- Side plate of a camera bay in a quadcopter's nose. The camera tilts between two of them, from level to 35° up, and stays where a hand leaves it.
- Datum: x to the tail, z up.
- Camera pivot: M2 screw at x = -76, z = 18, pressed against the plate by a 20 N spring washer.
- A 2.2 mm peg on the camera's holder, 4.4 mm from the pivot, enters the plate. With the camera level it lies 20° below straight back, and it swings down as the lens rises.
- Stands between decks at z = 3.8 and 33.8. The lower deck begins at x = -77 and has a slot, 4.7 × 1.7 mm, at x = -73.3.
- An M2 screw at x = -81, z = 5 clamps it between a cross bar and an outer guard, whose recess is 1.5 mm deep.
- 6,000 a year.

The recess sets the thickness at 1.5 mm, and the loads are small: a few grams of camera and 20 N of clamping. Phenolic laminate is light and stiff enough, and is drilled and routed from sheet.

The plate fills the 30 mm between the decks. A tab 3 mm long and 2 mm deep drops into the lower deck's slot and keeps the foot from moving sideways. It would not stop the plate from turning about the cross-bar screw, as that lifts it along the slot; the decks do, against the plate's lower and upper edges. Small reliefs beside the tab let a round cutter leave a square shoulder.

The pivot hole is 2.1 mm, close on the screw. The peg runs in a curved track, 2.7 mm wide, whose ends stop it 20° and 55° below straight back. That is the 35° of tilt. Between track and pivot hole 2 mm of laminate remain.

The front edge has a rounded nose, ahead of the pivot and above it. Two more slots lie above the pivot.

The model, in build123d:

```python
"""Cheek. The camera's side plate, drawn flat: x runs to the tail, y is the height (the brief's z), and z the thickness."""

from math import degrees
from build123d import *

M2 = 2
M2_CLEAR = 2.2
HEAD_H = 1.3
BREAK = 0.3
BASE_T = 2.5
RING_T = 1.5
CHEEK_T = 1.5
POST_L = 25
SPACER_T = 1
Z_BASE = HEAD_H
Z_ARM = Z_BASE + BASE_T
Z_MOTOR = Z_ARM + BASE_T
Z_RING = Z_MOTOR + POST_L
Z_TOP = Z_RING + RING_T + SPACER_T
DECK_NOSE = -74.5
ROUTED_R = 0.8
GUARD_BACK = -67.5
GUARD_CHIN = 12
BAR_AT = (-81, 5)
BAR_LUG_R = 3.2
CHEEK_FRONT, CHEEK_R = ((DECK_NOSE, 26), (-82.3, 22.4), (-78.8, 16.8)), 3
CHEEK_TAB = (-73.3, 3, 2)  # centre, length, depth
PIVOT = (-76, 18)
PIVOT_HOLE = 2.1
TILT_MOST = 35
CHEEK_ARC, CHEEK_SLOT = ((-77.5, 21.6), (-73.7, 21.5), (-70.2, 19.8)), (-71.3, 26.3, 5)
PEG_D = 2.2
PEG_R = 4.4
PEG_DROP = 20
PEG_TRACK = 2.7


def corners(sketch, inside):
    """The sharp inside or outside corners of a sketch."""
    face, found = sketch.face(), []
    for vertex in face.vertices():
        at, ways = Vector(vertex), []
        for edge in face.edges():
            ways += [edge.tangent_at(end) * (1 - 2 * end) for end in (0, 1) if (edge.position_at(end) - at).length < 1e-5]
        between = ways[0] + ways[1]
        if between.length > 0.05 and face.is_inside(at + between.normalized() * 0.02) != inside:
            found.append(vertex)
    return found


tab_x, tab_l, tab_depth = CHEEK_TAB
with BuildPart() as cheek:
    with BuildSketch() as outline:
        Polygon((GUARD_BACK, Z_ARM), (GUARD_BACK, Z_TOP), (DECK_NOSE, Z_TOP), *CHEEK_FRONT, (BAR_AT[0] - BAR_LUG_R + 1, BAR_AT[1] + 1), (BAR_AT[0], Z_ARM), align=None)
        fillet([v for v in outline.vertices() if GUARD_CHIN < v.Y < Z_TOP - 1], CHEEK_R)
        with Locations(BAR_AT):
            Circle(BAR_LUG_R - BREAK)
        fillet(corners(outline, inside=True), ROUTED_R)
        with Locations((tab_x, Z_ARM)):
            Rectangle(tab_l, tab_depth, align=(Align.CENTER, Align.MAX))
            with GridLocations(tab_l + 2 * ROUTED_R, 0, 2, 1):  # cutter reliefs beside the tab
                Circle(ROUTED_R, mode=Mode.SUBTRACT)
        with BuildLine(mode=Mode.PRIVATE) as path:
            ThreePointArc(*CHEEK_ARC)
        SlotArc(path.edge(), M2_CLEAR, mode=Mode.SUBTRACT)
        with Locations(CHEEK_SLOT[:2]):
            SlotOverall(CHEEK_SLOT[2], M2, rotation=90, mode=Mode.SUBTRACT)
        with Locations(PIVOT):
            Circle(PIVOT_HOLE / 2, mode=Mode.SUBTRACT)
        overrun = degrees((PEG_TRACK - PEG_D) / 2 / PEG_R)
        with BuildLine(mode=Mode.PRIVATE) as track:
            CenterArc(PIVOT, PEG_R, -PEG_DROP - overrun, 2 * overrun - TILT_MOST)
        SlotArc(track.edge(), PEG_TRACK, mode=Mode.SUBTRACT)
        with Locations(BAR_AT):
            Circle(M2_CLEAR / 2, mode=Mode.SUBTRACT)
    extrude(amount=CHEEK_T)

result = cheek.part
```
